Joint between a push-pull chain and the fitting at its tip, in a window opener.

- It passes through a plate of 1.5 mm, an end link of 9.3 mm and a second plate of 1.5 mm. All three have 4.0 mm holes. The plates are stainless 304, and the end link is sintered stainless steel.
- The joint must be rigid, with no play, and carry 400 N across the pin in both directions, or 610 N if the motor stalls.
- The tip is drawn through a guide that leaves 1.2 mm beyond each plate, over a width of 6.2 mm.
- It is fitted from above, with the chain already in its housing. For service it must come out again, driven from below with a punch.
- Damp air from an open window reaches it.
- Quantity: 10,000 a year.

Because it must come out again, this pin is pressed in and not riveted. It has a head at the top only, and a plain lower end for the punch.

The shank is ground to 4.025 mm, so it is 0.025 mm tight in the 4.0 mm holes and takes up all play. A taper at its foot, 0.7 mm long, starts it in the first plate.

The head is 5.5 mm across and 0.95 mm high, and the foot stands out by the same 0.95 mm. Both pass the guide, and the foot gives the punch a face to strike.

Shear is light: 610 N / (2 × 12.7 mm²) = 24 MPa. The push in and out asks far more. The holes yield and grip the shank at about 200 MPa over 12.3 mm, so even with grease (friction 0.15) the pin moves only at about 200 × π × 4 × 12.3 × 0.15 = 4,600 N. On the foot's end face, 3.2 mm across, that is about 570 MPa. Soft stainless 304 yields at about 210 MPa: it would spread under the punch and gall in the holes.

The pin must therefore be stainless 420, hardened to about 50 HRC, which yields above 1,300 MPa. It is headed from annealed wire, hardened and then ground. It is pressed in with grease, which also helps it to stand damp air.

CAD program (CadQuery, mm):

```python
"""End pin. Pressed through the first plates and the end link. A punch drives it out from below, and frees the end link for service."""

import cadquery as cq

PLATE_T = 1.5
INNER_WIDE, LINK_PLAY = 6, 0.15
RIVET_HOLE = 4
RIVET_HEAD_D = 5.5
RIVET_HEAD_H = 0.95
INNER_HALF = INNER_WIDE / 2 + PLATE_T
OUTER_Z = INNER_HALF + LINK_PLAY
OUTER_HALF = OUTER_Z + PLATE_T

RIVET_TOP = OUTER_HALF + RIVET_HEAD_H
END_PIN_D = RIVET_HOLE + 0.025


def end_pin_profile(shank):
    r, head = shank / 2, RIVET_HEAD_D / 2
    return [(0, -RIVET_TOP), (r - 0.4, -RIVET_TOP), (r, 0.7 - RIVET_TOP), (r, OUTER_HALF), (head, OUTER_HALF), (head, RIVET_TOP - 0.4), (head - 0.4, RIVET_TOP), (0, RIVET_TOP)]


profile = end_pin_profile(END_PIN_D)

result = cq.Workplane("XZ").polyline(profile).close().revolve(360, (0, 0), (0, 1))
```
